An electrical cabinet has two doors but only one lock, which sits on the right door. The left door must be held shut by the right one, and open by hand once that is out of the way.

Measure from the left door's pivot axis, and depth from the cabinet's front face.
- Pivots: 6 mm pins from above and below, 10 deep. The opening is 293 high, and the door stands on a 1.6 mm washer.
- The opening's edge is 12 outward of the pivot; the cabinet's middle is 800 inward.
- The right door begins 1.5 beyond the middle, and its edge flange reaches 18.3 deep.
- A sponge gasket, 13 wide, begins 16 deep and should be pressed by about a quarter of its 16 mm. It pushes back with up to 8 kPa.
- Earth: a steel boss for an M6 screw, 16 across and 13 long, is welded to the inside of the face, 100 inward of the pivot and 168.4 above the door's underside. Its end stays free of paint, as the nylon washer and the paint insulate the door.
- Swing: 100°. Dusty hall. 200 a year.

To press the gasket by 4 mm the door must be 20 mm deep, so it is a pan with flanges on all four sides. The flanges also stiffen the face, which lets 1.5 mm DC01 do. It is laser cut and folded, with the corners left open by 3.5 mm so that the flanges don't meet in the brake. Left empty, each corner would let dust past the gasket, through a slot 2.8 mm wide and 16 deep between the flanges' ends. So after painting, all four are filled with polyurethane seam sealant, from the face to the flanges' rear edges. It is run in from inside against tape, which leaves it flush outside, and is kept out of the pin holes.

The face is 807.5 x 290.2 mm: 3 mm short of the opening's edge, and 1.2 mm clear above. Holes of 6.3 mm in the upper and lower flanges take the pins. The earth boss is a part of its own and isn't drawn here; it must be welded on before painting, with its end masked.

At the middle the flange turns outward into a lip, 18.5 to 20 mm deep, which reaches 12 mm past the cabinet's middle. The right door's flange closes 0.2 mm in front of it, so its lock holds both doors. With the right door open, the lip is the handle, so its edges, which are drawn square, are broken by 0.2 to 0.5 mm before painting.

The model, in build123d:

```python
"""Left door. The origin is on the pivot axis, 10 behind the cabinet's front face, at the door's underside; x runs to the cabinet's middle, y to the rear, z up."""

import math
from build123d import *

UP = (0, 0, 1)
FRONT = (0, -1, 0)
REAR = (0, 1, 0)
RIGHT = (1, 0, 0)
CUT = Mode.SUBTRACT
DOOR_X, DOOR_Z, DOOR_T, DOOR_DEPTH, DOOR_GAP = 812, (230, 523), 1.5, 20, 3
PIVOT_X, PIVOT_Y, WASHER_T, DOOR_PLAY = 800, 10, 1.6, 1.2  # concealed pivots
LOCK_X = 60
LOCK_Z = 370
LOCK_BARREL = 22
DOOR_LIP = 12


def outline(points):
    """A closed sketch through (u, v), rounded where a point has a third number."""
    with BuildSketch() as sketch:
        Polygon(*[p[:2] for p in points], align=None)
        for radius in sorted({p[2] for p in points if len(p) == 3}):
            spots = [p[:2] for p in points if p[2:] == (radius,)]
            fillet([v for v in sketch.vertices() if any(math.dist((v.X, v.Y), s) < 1e-4 for s in spots)], radius)
    return sketch.sketch


def folded(points, t):
    """Section of a folded sheet. The points follow one face, the metal lies to their left; a third number is the inside radius (else t)."""
    ways = [(Vector(*b[:2]) - Vector(*a[:2])).normalized() for a, b in zip(points, points[1:])]
    face, back = [], []
    for p, before, after in zip(points, ways[:1] + ways, ways + ways[-1:]):
        mitre = (before + after) * (t / (1 + before.dot(after)))
        turn, r = before.cross(after).Z, p[2] if len(p) == 3 else t
        radii = [(), ()] if abs(turn) < 1e-6 else [(r + t,), (r,)][::1 if turn > 0 else -1]
        face.append((p[0], p[1], *radii[0]))
        back.append((p[0] - mitre.Y, p[1] + mitre.X, *radii[1]))
    return outline(face + back[::-1])


def pad(sketch, axis, start, end, mode=Mode.ADD):
    """Extrudes a sketch along an axis. It is drawn in the other two: (y, z), (x, z) or (x, y)."""
    plane, way = {"x": (Plane.YZ, RIGHT), "y": (Plane.XZ, REAR), "z": (Plane.XY, UP)}[axis]
    extrude(Pos(Vector(way) * min(start, end)) * (plane * sketch), amount=abs(end - start), dir=way, mode=mode)


def spots(way, level, points):
    """Places on the face at that level which looks toward way; the points give its other two coordinates."""
    k = [abs(c) for c in way].index(1)
    return [Plane((*p[:k], level, *p[k:]), x_dir=REAR if k == 0 else RIGHT, z_dir=way).location for p in points]


def holes(d, depth, places):
    with Locations(*places):
        Cylinder(d / 2, depth, align=(Align.CENTER, Align.CENTER, Align.MAX), mode=CUT)


def to_side(side):
    """Handed pieces are drawn for the right side, and mirrored for the left."""
    if side < 0:
        mirror(about=Plane.YZ, mode=Mode.REPLACE)


side = -1

x = (DOOR_GAP / 2 - PIVOT_X, DOOR_X - DOOR_GAP - PIVOT_X)
y, z = (-PIVOT_Y, DOOR_DEPTH - PIVOT_Y), (0, DOOR_Z[1] - DOOR_Z[0] - WASHER_T - DOOR_PLAY)
relief = 2 * DOOR_T + 0.5  # the open corners are filled with seam sealant after painting
meeting = [(x[0], y[1] - DOOR_T - 0.2)] if side > 0 else [(-DOOR_LIP - PIVOT_X, y[1] - DOOR_T), (x[0], y[1] - DOOR_T)]
with BuildPart() as pan:
    pad(folded([*meeting, (x[0], y[0]), (x[1], y[0]), (x[1], y[1])], DOOR_T), "z", z[0] + relief, z[1] - relief)
    pad(folded([(y[1], z[1]), (y[0], z[1]), (y[0], z[0]), (y[1], z[0])], DOOR_T), "x", x[0] + relief, x[1] - relief)
    holes(6.3, z[1], [Pos(0, 0, z[1])])
    if side > 0:
        holes(LOCK_BARREL + 0.3, DOOR_T, spots(FRONT, y[0], [(LOCK_X - PIVOT_X, LOCK_Z - DOOR_Z[0] - WASHER_T)]))
    to_side(side)

result = pan.part
```
